Needed: 3200 links a year, each joining a lift crank to the frame that raises a 1200 kg shelf on a warehouse robot. Measured from the crank's pin, the frame's pin is 84 mm away; both are 20 mm in diameter and run in flanged PTFE-lined bushes, 23 mm outside and 15 mm long, with a flange 30 mm across and 1.5 mm thick. At either end the link works in a gap 16 mm wide, and above the frame's pin the fork's roof is 21.4 mm from the pin's centre. A link takes up to 7.5 kN in compression and now and then a pull of about 1 kN, while it rocks a few degrees from upright in a dry, dusty bay.

This is a short strut with two bushed eyes, so flat plate will do. I cut it by laser from 12 mm S355, ream both eyes in one jig so that the centres repeat, and plate it with zinc.

The fork's roof sets the eye. At 39 mm across it leaves 1.9 mm above, and 8 mm of steel on each side of the 23 mm bore. There the stress is 7500/(2 × 8 × 12) = 39 MPa. The shank is 26 mm wide and sees 24 MPa, and it runs into the eyes with 15 mm fillets.

With its flange, a bush fills 15 of the 16 mm gap, so the plate itself never rubs. The bush bears 7500/(20 × 15) = 25 MPa. A 1 mm chamfer on one face of each eye leads the bush in, and both flanges then lie on that side.

CAD program (CadQuery, mm):

```python
"""Lift link."""

import math

import cadquery as cq

LINK_L = 84
ROD_T = 12
PIN_D = 20
BUSHES = {20: (23, 30, 1.5), 12: (14, 20, 1)}
EYE_LEAD = 1  # chamfer on the side from which a bush is pressed in, up to its flange
length = LINK_L
width = 26
eye = 39
pin = PIN_D

eyes, bore = [(0, 0), (length, 0)], BUSHES[pin][0]
neck = math.sqrt((eye / 2) ** 2 - (width / 2) ** 2)  # from an eye's centre to where the bar meets it

bar = (
    cq.Workplane("XY")
    .moveTo(neck, -width / 2)
    .lineTo(length - neck, -width / 2)
    .threePointArc((length + eye / 2, 0), (length - neck, width / 2))
    .lineTo(neck, width / 2)
    .threePointArc((-eye / 2, 0), (neck, -width / 2))
    .close()
    .extrude(ROD_T)
    .edges("|Z")
    .fillet(15)
    .faces(">Z")
    .workplane(origin=(0, 0, ROD_T))
    .pushPoints(eyes)
    .cskHole(bore, bore + 2 * EYE_LEAD, 90)
)

result = bar
```
